Hot air from a mower's engine bay must not creep back round the cooler to its inlet side. We want a frame on the cooler's inlet face that closes most of the space round it; a rubber seal glued to the frame will bridge the rest.

Datum: centreline, top of the cradle's floor. Sizes in mm.
- Cooler face: 350 each side, from 30 to 590 high. Its core is 332 each side, from 80 to 540 high.
- M6 threads in the cooler at 341 each side, 120 and 520 high.
- Cradle cheeks: inner faces 410 each side, up to 510 high.
- Above them the cover: 423 each side up to 611 high, then slanting in to 360 at 663.

The cooler moves a few millimetres on rubber mounts. Air presses with some 300 Pa. 60 a year.

The frame moves with the cooler, so it mustn't touch cradle or cover. I keep its edge about 10 mm inside them all round and leave that gap to the rubber. The outline therefore steps from 800 to 826 mm wide just above the cheeks, and slants in at the top like the cover.

The window is 664 x 460 mm, the size of the core, with corners rounded to 10 mm, so hardly any cooling area is lost.

The load is small: 300 Pa on about 0.21 m2 is 63 N. Sheet of 1.5 mm DC01 is strong enough for that on four screws, and gives the seal a flat face to be glued to. But left flat it isn't stiff enough. The hot side's pressure pushes the frame off the cooler, and the upper strip, 113 mm high, spans 682 mm between screws. The air on the 63 mm that stand above the cooler, 0.019 N/mm, bows a flat strip by 1.6 mm if its ends are held stiffly and by 8 mm if they turn freely, and hot air gets through that slit to the inlet. So the window's upper and lower edges each have a 15 mm fold, pointing away from the cooler; that makes the strips over 30 times as stiff and keeps the bow at the window's edge under 0.3 mm. The air acts some 80 mm above the upper fold and so tips the strip's free edge out by 1 to 2 mm, but the rubber follows that, and the slit stays narrow at the window. The holes are 7 mm, to take up tolerances in the cooler's threads.

It is laser-cut, folded twice and powder-coated.

The model, in build123d:

```python
"""Cooler baffle. With its seal it parts the fresh air behind the cooler from the fan's hot side.
x runs across from the centreline and y up from the ground; the top of the cradle's floor lies at y = 410, and the cooler's face at z = 0."""

import math
from build123d import *

RIGHT, LEFT = SIDES = (-1, 1)
BEND_R = {1.5: 1.5, 2: 2, 3: 3, 4: 4, 5: 5, 6: 8, 8: 10, 10: 12}  # inside radius for each sheet
TUB_T = 6
TUB_TOP = 404
DECK = TUB_TOP + TUB_T
CRADLE_T = 6
CRADLE_Y = 416
HOOD_R = 8
COVER_Y = 423
COVER_BELT = 1021
COVER_TOP = 1073
COVER_RIDGE_Y = 360
COOLER_MOUNT = (50, 30, 10, 20)
COOLER_Y = 350
COOLER_TOP = 1000
BAFFLE_T = 1.5
BAFFLE_GAP = 10
BAFFLE_FOLD, FOLD_RELIEF = 15, 2  # the folds' depth, sheet included, and the notch at each of their ends
CHEEK_TOP = 920
BAFFLE_SCREWS, BAFFLE_HOLE = [(k * (COOLER_Y - 9), z) for k in SIDES for z in (530, 930)], 7  # ISO 273 coarse


def rounded(corners):
    """The closed line through (point, radius) corners."""
    edges, ends = [], []
    for k, (point, radius) in enumerate(corners):
        back, on = (corners[k - 1][0] - point).normalized(), (corners[(k + 1) % len(corners)][0] - point).normalized()
        half = math.acos(back.dot(on)) / 2
        reach = radius / math.tan(half) if radius else 0
        ends.append((point + back * reach, point + (back + on).normalized() * (radius / math.sin(half) - radius) if radius else None, point + on * reach))
    for k, (start, middle, end) in enumerate(ends):
        if (start - ends[k - 1][2]).length > 1e-6:
            edges.append(Edge.make_line(ends[k - 1][2], start))
        if middle is not None:
            edges.append(Edge.make_three_point_arc(start, middle, end))
    return Wire(edges)


def outline(points):
    """A face for a sketch, through (u, v) or (u, v, radius) corners."""
    return Face(rounded([(Vector(*p[:2]), p[2] if len(p) > 2 else 0) for p in points]))


def holes(points, diameter):
    """Cuts round holes out of the open sketch."""
    with Locations(*[p[:2] for p in points]):
        Circle(diameter / 2, mode=Mode.SUBTRACT)


COOLER_FOOT = DECK + COOLER_MOUNT[1]
WINDOW, WINDOW_MID = (2 * COOLER_Y - 36, COOLER_TOP - COOLER_FOOT - 100, 10), (COOLER_FOOT + COOLER_TOP) / 2  # width, height and corners' radius; its middle's height


def cooler_wall(gap):
    """(across, up) corners round the cooler, so far inside the cradle and the cover."""
    cheek, side, foot, slant = CRADLE_Y - CRADLE_T - gap, COVER_Y - gap, DECK + gap, 0.4 * gap
    half = [(cheek, foot, BEND_R[CRADLE_T]), (cheek, CHEEK_TOP + 1 + gap), (side, CHEEK_TOP + 1 + gap), (side, COVER_BELT - slant, HOOD_R), (COVER_RIDGE_Y - slant, COVER_TOP - gap, HOOD_R)]
    return half + [(-y, *rest) for y, *rest in reversed(half)]


with BuildPart() as baffle:
    bend, straight = BEND_R[BAFFLE_T] + BAFFLE_T, WINDOW[0] - 2 * WINDOW[2]  # outside radius, and the window's edge between its corners
    with BuildSketch():
        add(outline(cooler_wall(BAFFLE_GAP)))
        with Locations((0, WINDOW_MID)):
            RectangleRounded(*WINDOW, mode=Mode.SUBTRACT)
            Rectangle(straight, WINDOW[1] + 2 * bend, mode=Mode.SUBTRACT)  # the bends start here
        holes(BAFFLE_SCREWS, BAFFLE_HOLE)
    extrude(amount=-BAFFLE_T)
    # the folds stiffen the long strips; their section runs from the window's edge, away from the window and off the cooler
    section = outline([(0, 0, bend), (bend, 0), (bend, BAFFLE_T), (BAFFLE_T, BAFFLE_T, BEND_R[BAFFLE_T]), (BAFFLE_T, BAFFLE_FOLD), (0, BAFFLE_FOLD)])
    for k in SIDES:
        edge = Plane(origin=(0, WINDOW_MID + k * WINDOW[1] / 2, 0), x_dir=(0, k, 0), z_dir=(-k, 0, 0))
        extrude(edge * section, amount=straight / 2 - FOLD_RELIEF, both=True)

result = baffle.part
```
